Between the motor works and the machine builder, a servo motor's signal connector needs protection from dust and knocks, by something a fitter pulls off by hand and throws away. From the surface that the connector is mounted on, its 38.1 mm square flange reaches 4 mm up, and its round shell with a 31.75 mm outside thread reaches 23 mm. A similar cover begins 26 mm in front of the connector's centre. It has no load but handling, and 20,000 are used a year.

LDPE is cheap, tough and soft enough to be stretched over a thread, and at this volume a simple two-part mould with a sprue in the roof pays.

The outside is a square hood, 40.4 mm at its mouth and 23.9 mm high, that goes down over the flange to the mounting surface with 0.25 mm of play a side. Walls and roof are 0.9 mm thick.

The hood does not hold itself on. A short tube hangs from the roof inside it and grips the thread: its bore is 31.45 mm at the roof, 0.3 mm less than the thread, a stretch of about 1 %. It opens by 0.6° over 7 mm, then flares over another 2 mm so that it finds the shell. The tube thins from 1.2 mm at the roof to 0.65 mm at its mouth, and all walls have draft.

CAD program (OpenSCAD, mm):

```openscad
// Signal cover.

$fn = 180;

DRAFT = 0.6;
SIGNAL_SHELL = [38.1, 29.4, 31.75, 28.6];
SHELL_FLANGE_T = 3.2;
SHELL_H = 19;
GASKET_SET = 0.8;
COVER_WALL = 0.9;
COVER_PLAY = 0.5;
COVER_R = 4.5;
COVER_GRIP_L = 7;
COVER_TIGHT = 0.3;
COVER_H = GASKET_SET + SHELL_FLANGE_T + SHELL_H + COVER_WALL;
TOP_R = 1.2;
eps = 0.01;

flange = SIGNAL_SHELL[0];
thread = SIGNAL_SHELL[2];
inside = flange + COVER_PLAY;
roof = COVER_H - COVER_WALL;
bore = (thread - COVER_TIGHT) / 2;
mouth = roof - COVER_GRIP_L - 2;

function lean(height) = height * tan(DRAFT);

// Hull of a round post at each corner of the cover
module corner_hull() {
    c = inside / 2 + COVER_WALL - COVER_R;
    hull()
        for (x = [-c, c], y = [-c, c])
            translate([x, y, 0]) children();
}

// Drafted corner post with a rounded top edge
module outer_post() {
    arc_x = COVER_R - lean(COVER_H - TOP_R) - TOP_R / cos(DRAFT);
    steps = 24;
    rotate_extrude()
        polygon(concat(
            [[0, 0], [COVER_R, 0]],
            [for (i = [0 : steps])
                let (a = DRAFT + (90 - DRAFT) * i / steps)
                [arc_x + TOP_R * cos(a), COVER_H - TOP_R + TOP_R * sin(a)]],
            [[0, COVER_H]]
        ));
}

module inner_post() {
    r = COVER_R - COVER_WALL;
    translate([0, 0, -eps])
        cylinder(h = roof + eps, r1 = r + lean(eps), r2 = r - lean(roof));
}

// Ring that grips the thread
module grip() {
    rotate_extrude()
        polygon([
            [bore, roof + eps],
            [bore, roof],
            [bore + lean(COVER_GRIP_L), roof - COVER_GRIP_L],
            [bore + 0.4, mouth],
            [bore + 1.05, mouth],
            [bore + 1.2, roof],
            [bore + 1.2, roof + eps]
        ]);
}

union() {
    difference() {
        corner_hull() outer_post();
        corner_hull() inner_post();
    }
    grip();
}
```
